- Closes the back of a vacuum oven's cabinet, and comes off for service while the chamber stays in place.
- Datum: chamber axis, seen from behind; x right, z up.
- The cabinet is 432 mm wide and its top is at z 216. Its 16 mm rear flanges have M4 nuts at x ±207, z -200, -10 and 180, and at x 0, z 207.
- The base's rear flange lies in the same plane and ends at z -212. It has 3.3 mm holes for tapping screws at x ±100, z -220.
- Below, the screw heads of a safety cut-out begin at z -236 and must stay free.
- A vacuum flange 40 mm across, welded to the chamber, stands out on the axis.
- The panel carries a glass-wool slab, 398 mm square and 0.4 kg, on its inside.
- An M4 press-in earth stud sits at x -110, z -205.5.
- Yearly need: 400.

The cabinet's flanges and the base back this panel along all four edges, so it needs no folds of its own. It is a flat sheet of 1.21 mm aluminium, laser-cut and powder coated, and has only 0.4 kg of wool to carry.

The port's flange is welded to the chamber and can't be taken off first. The hole is therefore 42 mm: it passes the 40 mm flange with 1 mm all round, although only a thinner tube runs through it in use.

The sheet is 427 mm wide and stops 2.5 mm inside the cabinet's sides and top, so a small error in the folded cabinet doesn't leave an edge standing out. Its lower edge is at z -228. There it laps the base's flange by 16 mm, enough for the two lower screws, and stays 8 mm above the cut-out's screw heads.

Nine 4.5 mm holes take the screws. Paint would insulate the panel, so the earth stud gets a hole of its own.

The part in build123d (millimetres):

```python
"""Back panel, seen from behind. Origin: the chamber's axis on the panel's inner face; x runs right, y up (the brief's z) and z outward."""

from build123d import *

COVER_T = 1.21
SHEET = 1.52
CLEAR = {3: 3.4, 4: 4.5, 5: 5.5, 6: 6.6, 8: 9}  # clearance holes
CAB_W = 432
CAB_H = 498
FOOT_H = 15
DECK_Z = FOOT_H + SHEET  # top of the base
TOP_Z = DECK_Z + CAB_H
AXIS_Z = TOP_Z - CAB_W / 2
FLANGE_X = CAB_W / 2 - 9
APRON_H = 70
APRON_HOLES = [(x, DECK_Z + APRON_H - 8 - AXIS_Z) for x in (-100, 100)]
REAR_HOLES = [(s * FLANGE_X, v) for s in (-1, 1) for v in (-200, -10, 180)] + [(0, FLANGE_X)]
BACK_INSET, BACK_LAP, BACK_PORT_D = 2.5, 16, 42
BACK_STUD_X, BACK_STUD_UP = 110, -205.5

top, bottom = CAB_W / 2 - BACK_INSET, DECK_Z + APRON_H - BACK_LAP - AXIS_Z
with BuildPart() as panel:
    with BuildSketch():
        with Locations((0, (top + bottom) / 2)):
            RectangleRounded(2 * top, top - bottom, 3)
        Circle(BACK_PORT_D / 2, mode=Mode.SUBTRACT)
        with Locations(*REAR_HOLES, *APRON_HOLES):
            Circle(CLEAR[4] / 2, mode=Mode.SUBTRACT)
        with Locations((-BACK_STUD_X, BACK_STUD_UP)):
            Circle(2, mode=Mode.SUBTRACT)
    extrude(amount=COVER_T)

result = panel.part
```
